For a hand-held rubber hardness tester, 8,000 a year. Heights are from the lower end.

- Carries the indenter up 3 mm against springs. Axial load: 0.55 N at rest, 9.6 N at full lift, and for an instant at most about 920 N as it snaps back on to the top stop.
- Indenter: M2 stud 3.5 mm long, with a 3.3 mm shoulder against the lower end.
- Spring nut: M4 x 0.5, its thread from 5.2 to 10.2 mm. Its set screw bears at 3.2 mm and must not mark the thread.
- Bushes: 3.98 mm bores at 19.2 to 24.2 and 77.3 to 82.3 mm, run dry with 0.03 mm play.
- A sleeve, 4 mm bore, slides from 42.5 to 54.5 mm.
- 2 mm grooved cross pins at 46.5 and 70.5 mm.
- At 57 mm a 1.5 mm bar must pass through.
- Top stop: an M2 x 5 screw whose head rests on a web at 87.3 mm. The web's hole is 3.2 mm.

Running dry in two bushes calls for a hard, rustproof surface. I use 420 stainless, turned and cross-drilled, hardened to 50 HRC and ground to 3.95 mm. It hardens in air, which distorts a slender 87.3 mm piece less than an oil quench.

The lowest 5.5 mm is plain, 3.3 mm in diameter. The set screw bites there, below the M4 thread, and the nut slides over it. The thread ends at 12 mm in a 1 mm relief, well below the lower bush even at full lift.

The top 4.5 mm is reduced to 3 mm to pass the web, and the stop screw's head seats on its end face. Both ends are tapped M2.

The three cross holes lie in one plane, so both pins point the same way. As the spindle snaps back, the springs give up (0.55 + 9.6) / 2 x 3 = 15.2 N mm, and the top stop hardly gives. If the spindle took it all by stretching, at 200,000 x 12.25 / 87.3 = 28,000 N/mm, the pull would be √(2 x 15.2 x 28,000) = 920 N. The smallest section, round the top thread, is 3.9 mm²: 920 / 3.9 = 236 N/mm², against a yield point of about 1,300 N/mm² at 50 HRC. The M2 stop screw takes the same pull on 2.07 mm²: 920 / 2.07 = 444 N/mm². A common class 4.8 screw can break at 420 N/mm², so this one must be stainless A2-70, which yields at 450 N/mm² and breaks at 700 N/mm².

CAD program (build123d, mm):

```python
"""Spindle."""

from math import cos, radians, sin
from build123d import *

DIAL_Z = 66
EDGE = 0.3
PLAY = 0.03  # running clearance
COARSE = {2: 0.4, 3: 0.5}
RELIEF_W = 1
TOMMY_D = 1.5  # holes for a tommy bar or hook wrench
INDENTER_THREAD = 2
INDENTER_TAP_L = 4.2
SCREW_D = 2
TAP_DEPTH = 5.5
PIN_D = 2
SEAT_R = 26.8
MOUNT_L = 8.5
STEM_L = 2
STOP_DEPTH = 7
BUSH_BORE = 4
BUSH_CLOSING = 0.02  # what the bores lose when bushes and stems are pressed in
UPPER_SEAT_Z = DIAL_Z + SEAT_R
CAP_Z = UPPER_SEAT_Z + STEM_L
SPINDLE_Z, SPINDLE_D = 9, BUSH_BORE - BUSH_CLOSING - PLAY
TAIL_D, TAIL_L, NUT_THREAD, SPINDLE_THREAD_END = 3.3, 5.5, 4, 12
STOP_Z = CAP_Z + MOUNT_L - STOP_DEPTH
SPINDLE_L, SPINDLE_TOP_D, SPINDLE_TOP_L = STOP_Z - SPINDLE_Z, 3, 4.5
PIN_RISE = 13.5
RACK_Z = 51.5
RACK_PIN_H = 4
SPINDLE_HOLES = [(RACK_Z + RACK_PIN_H, PIN_D), (DIAL_Z, TOMMY_D), (DIAL_Z + PIN_RISE, PIN_D)]


def polar(r, angle):
    return (r * cos(radians(angle)), r * sin(radians(angle)))


def outline(corners, ease=fillet):
    """A face through corners (x, y) or (x, y, size of the rounding or chamfer)."""
    with BuildSketch() as face:
        with BuildLine():
            Polyline([c[:2] for c in corners], close=True)
        make_face()
        for x, y, size in (c for c in corners if len(c) == 3):
            ease(face.vertices().sort_by_distance((x, y, 0))[0], size)
    return face.sketch


def half_section(*corners):
    """The face to revolve about z, through corners (diameter, z) or (diameter, z, chamfer)."""
    return Plane.XZ * outline([(d / 2, *rest) for d, *rest in corners], chamfer)


def radial(angle, r, z):
    """A plane at radius r and height z that looks outward."""
    return Plane((*polar(r, angle), z), x_dir=(0, 0, 1), z_dir=(*polar(1, angle), 0))


def drill_depth(thread, depth):
    return depth + 2 * COARSE[thread]


def drilled_hole(d, depth):
    """The room of a blind hole that goes down from z = 0."""
    with BuildPart() as room:
        revolve(half_section((0, 0), (d, 0), (d, -depth), (0, -depth - 0.3 * d)))
    return room.part


def tapped_hole(thread, depth):
    with BuildPart() as room:
        add(drilled_hole(thread - COARSE[thread], drill_depth(thread, depth)))
        Cylinder(thread / 2, depth, align=(Align.CENTER, Align.CENTER, Align.MAX))
    return room.part


relief_end, shoulder = SPINDLE_THREAD_END + RELIEF_W, SPINDLE_L - SPINDLE_TOP_L
with BuildPart() as spindle:
    revolve(half_section((0, 0), (TAIL_D, 0), (TAIL_D, TAIL_L), (NUT_THREAD, TAIL_L + EDGE), (NUT_THREAD, SPINDLE_THREAD_END),
                         (TAIL_D, SPINDLE_THREAD_END), (TAIL_D, relief_end), (SPINDLE_D, relief_end),
                         (SPINDLE_D, shoulder, EDGE), (SPINDLE_TOP_D, shoulder), (SPINDLE_TOP_D, SPINDLE_L), (0, SPINDLE_L)))
    for z, d in SPINDLE_HOLES:
        with Locations(radial(90, 0, z - SPINDLE_Z)):
            Hole(d / 2)
    with Locations(Rot(180, 0, 0)):
        add(tapped_hole(INDENTER_THREAD, INDENTER_TAP_L), mode=Mode.SUBTRACT)
    with Locations((0, 0, SPINDLE_L)):
        add(tapped_hole(SCREW_D, TAP_DEPTH + EDGE), mode=Mode.SUBTRACT)

result = spindle.part
```
